An optical encoder needs a spacer, 3,000 a year, that holds its circuit board square over the code disc and at a fixed angle, with nothing to adjust. It stands on a motor's rear wall, which has a register 37.8 mm across and 1 mm high, two M2.5 threads 46 mm apart on the vertical, and a 3 mm hole at 25 mm radius, 120° from the horizontal. The disc is 31 mm across, and its face runs 10.1 mm behind the wall. The sensor stands 1.05 mm off the board and wants a gap of 0.85 mm. The board is 1.6 mm thick, with 1.5 mm holes at 20 mm radius, at 0° and 150°. On the horizontal, cable passages begin 24.5 mm from the axis.

Adding up the stack gives the height: 10.1 + 0.85 + 1.05 = 12 mm. The case is a ring of that height, moulded in glass-filled PBT, which holds its size and puts every locating feature into one part.

Its 38 mm bore fits the register with 0.1 mm a side and clears the disc by 3.5 mm all round. The wall is 2 mm at the foot. Inside and outside both have 1° of draft, so about 1.6 mm is left at the top, just enough for the pegs.

Two 1.4 mm pegs on the rim fix the board's place and angle. A foot reaches out at 120° with a 2.9 mm peg below it, which fixes the case to the motor; its 0.05 mm of play and the register's 0.1 mm add up to 0.15 mm at 25 mm radius, so the case can sit about 0.3° off either way when the screws are tightened.

Ears above and below pass the M2.5 screws through 2.9 mm holes. On the horizontal the ring stays within 21 mm, clear of the cables.

CAD program (CadQuery, mm):

```python
"""Encoder case."""

import math
import cadquery as cq

LEAD_IN = 0.5
RIB_DRAFT = 3
M25_CLEAR = 2.9
MOULD_DRAFT = 1
BOARD_T = 1.6
REGISTER_D = 38
CASE_WALL, CASE_H, CASE_SCREWS, CASE_EAR_D = 2, 12, 46, 7
CASE_PEG_D = 1.4
CASE_PEG_ANGLES = (0, 150)
CASE_PEG_R = (REGISTER_D + CASE_WALL) / 2
CLOCK_R = 25
CLOCK_ANGLE = 120
CLOCK_PEG_D = 2.9
CLOCK_PEG_L = 2.5


def polar(radius, angle):
    return radius * math.cos(math.radians(angle)), radius * math.sin(math.radians(angle))


def circle_of(diameter, count, first=0):
    return [polar(diameter / 2, first + k * 360 / count) for k in range(count)]


CASE_HOLES = circle_of(CASE_SCREWS, 2, 90)
CLOCK_AT = polar(CLOCK_R, CLOCK_ANGLE)
CASE_PEGS = [polar(CASE_PEG_R, a) for a in CASE_PEG_ANGLES]


def eared_disc(d, ear, z=0, inset=0):
    """A disc with an ear round each encoder screw."""
    r = d / 2 - inset
    e = ear / 2 - inset
    blend = CASE_WALL / 2 + inset
    s = CASE_SCREWS / 2
    # centre of the blend between disc and ear, and where it meets the disc
    x = e + blend
    y = math.sqrt((r + blend) ** 2 - x**2)
    tx, ty = x * r / (r + blend), y * r / (r + blend)
    return (
        cq.Workplane("XY", origin=(0, 0, z))
        .moveTo(tx, -ty)
        .threePointArc((r, 0), (tx, ty))
        .tangentArcPoint((e, y), relative=False)
        .lineTo(e, s)
        .threePointArc((0, s + e), (-e, s))
        .lineTo(-e, y)
        .tangentArcPoint((-tx, ty), relative=False)
        .threePointArc((-r, 0), (-tx, -ty))
        .tangentArcPoint((-e, -y), relative=False)
        .lineTo(-e, -s)
        .threePointArc((0, -s - e), (e, -s))
        .lineTo(e, -y)
        .tangentArcPoint((tx, -ty), relative=False)
        .close()
        .val()
    )


case_d = REGISTER_D + 2 * CASE_WALL
lean = CASE_H * math.tan(math.radians(MOULD_DRAFT))
body = cq.Solid.makeLoft(
    [eared_disc(case_d, CASE_EAR_D), eared_disc(case_d, CASE_EAR_D, CASE_H, lean)], True
)

# a foot with the peg that sets the case's angle on the motor
foot = (
    cq.Workplane("XY")
    .center(*polar(CASE_PEG_R, CLOCK_ANGLE))
    .slot2D(2 * (CLOCK_R - CASE_PEG_R) + CASE_EAR_D, CASE_EAR_D, CLOCK_ANGLE)
    .extrude(CASE_WALL, taper=MOULD_DRAFT)
)
clock_peg = (
    cq.Workplane("XY")
    .center(*CLOCK_AT)
    .circle(CLOCK_PEG_D / 2)
    .extrude(-CLOCK_PEG_L)
    .faces("<Z")
    .edges()
    .chamfer(LEAD_IN)
)

opening = cq.Workplane("XY").circle(REGISTER_D / 2).extrude(CASE_H, taper=-MOULD_DRAFT)
screw_holes = (
    cq.Workplane("XY")
    .pushPoints(CASE_HOLES)
    .circle(M25_CLEAR / 2)
    .extrude(CASE_H, taper=-MOULD_DRAFT)
)
pegs = (
    cq.Workplane("XY", origin=(0, 0, CASE_H))
    .pushPoints(CASE_PEGS)
    .circle(CASE_PEG_D / 2)
    .extrude(BOARD_T, taper=RIB_DRAFT)
)

result = (
    cq.Workplane(obj=body)
    .union(foot)
    .union(clock_peg)
    .cut(opening)
    .cut(screw_holes)
    .union(pegs)
)
```
